This is the backbone of a trolley that runs inside a jib rail and carries a vacuum lifter: 800 N, pushed by hand.

Datum is the middle of the rail's underside. The slot there is 21.6 mm wide; above its 6 mm lips the track is open to 51 mm. Two 12 mm axles, with a wheel on each side, sit at ±50 along the rail and 28 up. A rubber buffer 20 mm in diameter meets the trolley's outer end at 24 up. Below, two outer plates are bolted on with M8 at ±52, 31 down. They hold a pin, also 31 down, on which the lifter's tongue hangs: 36 wide, 7.8 thick, its top 15 down, its broad shoulder 50.2 down. Plastic strips that guide the trolley in the slot are held by M4 screws at ±45, 6 down. 60 a year.

Everything lies in one plane, so the trolley is built on one flat plate: S235, 8 mm, laser-cut and painted, with only the two 12 mm axle holes reamed for a press fit.

The thickness follows from the tongue. At 7.8 mm it hangs between the outer plates with 0.2 mm of play. Hot-rolled 8 mm plate may come 0.3 mm thin, though, and the outer plates would then pinch the tongue, so the sheet must measure at least 7.9 mm before it is cut.

The plate is 160 long and reaches from 50 below the rail to 44 above its underside. Its end therefore covers the buffer's full height, and its top stays 7 mm under the track's roof. The lower edge stops 0.2 mm above the tongue's shoulder, which keeps the lifter from rocking along the rail.

A notch 40 wide, up to 13 below the rail, gives the tongue 2 mm at its sides and top, and 1.2 mm at its corners, where the notch is rounded to 4 mm. It costs little strength, because the M8 holes lie almost straight under the axles. Each side carries its 400 N directly up to its axle, with hardly any bending over the notch.

CAD program (CadQuery, mm):

```python
"""Trolley plate, lying flat: x runs along the rail from the trolley's middle, y up from the rail's underside, z through the plate from one face."""

import cadquery as cq


def mirrored(half):
    """A whole outline from its right half."""
    return [*half, *((-x, y) for x, y in reversed(half))]


LIP_T = 6
WHEEL_D = 44
AXLE_D = 12
AXLE_Z = LIP_T + WHEEL_D / 2
AXLE_XS = (-50, 50)
TROLLEY_L, TROLLEY_T, TROLLEY_TOP, TROLLEY_DROP = 160, 8, 44, 50
HANGER_Z = -31
HANGER_BOLTS = (-52, 52)
GUIDE_LOW = -12
GUIDE_SCREWS = (-45, 45)
GUIDE_SCREW_Z = -6
TONGUE_W = 36

notch = TONGUE_W / 2 + 2
result = (
    cq.Workplane("XY")
    .polyline(mirrored([(notch, GUIDE_LOW - 1), (notch, -TROLLEY_DROP), (TROLLEY_L / 2, -TROLLEY_DROP), (TROLLEY_L / 2, TROLLEY_TOP)]))
    .close()
    .extrude(TROLLEY_T)
    .edges("|Z")
    .fillet(4)
    .faces(">Z")
    .workplane(origin=(0, 0, 0))
    .pushPoints([(x, HANGER_Z) for x in HANGER_BOLTS])
    .hole(9)
    .pushPoints([(x, AXLE_Z) for x in AXLE_XS])
    .cskHole(AXLE_D, AXLE_D + 2 * 0.5, 90)
    .pushPoints([(x, GUIDE_SCREW_Z) for x in GUIDE_SCREWS])
    .hole(4.5)
)
```
